The tray rack of a serving robot is a U-shaped frame: two uprights joined by a cross member that lies on the robot's deck. Design the cross member. Datum: centre of the deck's top face.

- Uprights: steel channels 150 mm deep (y = ±75) and 23 mm thick, with inner faces at x = ±212, flush with this part on both sides.
- Eight M6 bolts go down into the base at x = ±174 and ±204, y = ±30.
- Foot brackets: in each corner a 1.9 mm steel angle, 84 mm wide, is spot-welded to this part's web and to the upright's. It reaches 80 mm inward from the upright's web and 70 mm up, and the bolts pass through it.
- Cables of 4 mm come up through the deck at (±50, 0), in grommets with a 16 mm collar, and run inside this part to the uprights.
- A removable lid covers the cables: M4 screws at x = ±72 and ±180, y = ±57.
- The lowest shelf is 75 mm above the deck.
- Load: a sideways push on the laden rack puts up to 45 N m into each corner.
- Wiped daily; visible.
- 300 a year.

This piece has to be a beam and a cable duct at once. A lipped channel, open upward, does both. Its web lies on the deck, and two 27 mm lips turn inward at the top, leaving a 96 mm opening for hands and cables.

The lips make it stiff. Net of the nuts' holes, they put 52 mm² of steel 21.8 mm above the web, so 45 N m becomes 2.06 kN, or 40 MPa. A flat plate of the same 1.21 mm sheet would simply bend.

Its section is 150 x 23 mm, like the uprights', so the ends butt face to face and the welds grind flush. The uprights are open on their inner side, so these welds reach only their lips; the foot brackets tie web to web. DC01 folds cleanly, welds well and takes powder coat.

The bolt holes are 7 mm for M6, because a welded frame has to find holes in another welded assembly. Two 22 mm holes clear the grommets' collars, so the web lies flat on the deck. Pressed-in M4 nuts in the lips hold the lid.

The model, in build123d:

```python
"""Sill."""

from build123d import *

SKIN_T = 1.21
BEND_R = 1.6
COARSE = {4: 5.2, 5: 6, 6: 7}  # where folded or welded pieces must find each other
CLINCH = {3: (4.2, 6.3, 1.5), 4: (5.4, 7.9, 2), 5: (6.4, 8.7, 2), 6: (8.7, 11, 4)}  # hole, body, height
WIDTH = 470
RISER_X = 50
GROMMET_ROOM = 22
CHANNEL_W = 150
CHANNEL_H = 23
CHANNEL_LIP = 27
RACK_SCREW_Y = 57
SILL_SCREW_X = (-180, -72, 72, 180)
RACK_BOLT_X, RACK_BOLT_Y = (174, 204), 30
LIP_X = WIDTH / 2 - CHANNEL_H
Z = Vector(0, 0, 1)
BOTH = (-1, 1)


def folded(plane, path, t, r):
    """The section of a bent sheet: one face follows the path, and the metal lies to its left. r is the inside radius."""
    points = [Vector(p) for p in path]
    lefts = [Z.cross(b - a).normalized() for a, b in zip(points, points[1:])]
    with BuildSketch(plane) as section:
        with BuildLine():
            for depth in (0, t):
                end = points[0] + lefts[0] * depth
                for corner, a, b in zip(points[1:], lefts, lefts[1:]):
                    inward = r + t if a.cross(b).Z > 0 else -r
                    centre = corner + (a + b) * (inward / (1 + a.dot(b)))
                    bend = [centre + way * (depth - inward) for way in (a, (a + b).normalized(), b)]
                    Line(end, bend[0])
                    ThreePointArc(*bend)
                    end = bend[2]
                Line(end, points[-1] + lefts[-1] * depth)
            for k in (0, -1):
                Line(points[k], points[k] + lefts[k] * t)
        make_face()
    return section.sketch


def lipped_channel(plane):
    """The section of the uprights and the sill, with its web at 0."""
    w, lip = CHANNEL_W / 2, CHANNEL_W / 2 - CHANNEL_LIP
    path = [(-lip, CHANNEL_H), (-w, CHANNEL_H), (-w, 0), (w, 0), (w, CHANNEL_H), (lip, CHANNEL_H)]
    return folded(plane, path, SKIN_T, BEND_R)


RACK_BOLT_XY = [(s * x, t * RACK_BOLT_Y) for s in BOTH for x in RACK_BOLT_X for t in BOTH]
RISER_XY = [(s * RISER_X, 0) for s in BOTH]
SILL_SCREW_XY = [(x, s * RACK_SCREW_Y) for x in SILL_SCREW_X for s in BOTH]

with BuildPart() as sill:
    extrude(lipped_channel(Plane.YZ), LIP_X, both=True)
    with Locations(*RACK_BOLT_XY):
        Hole(COARSE[6] / 2, SKIN_T)
    with Locations(*RISER_XY):
        Hole(GROMMET_ROOM / 2, SKIN_T)
    with Locations(*[(x, y, CHANNEL_H) for x, y in SILL_SCREW_XY]):
        Hole(CLINCH[4][0] / 2, SKIN_T)

result = sill.part
```
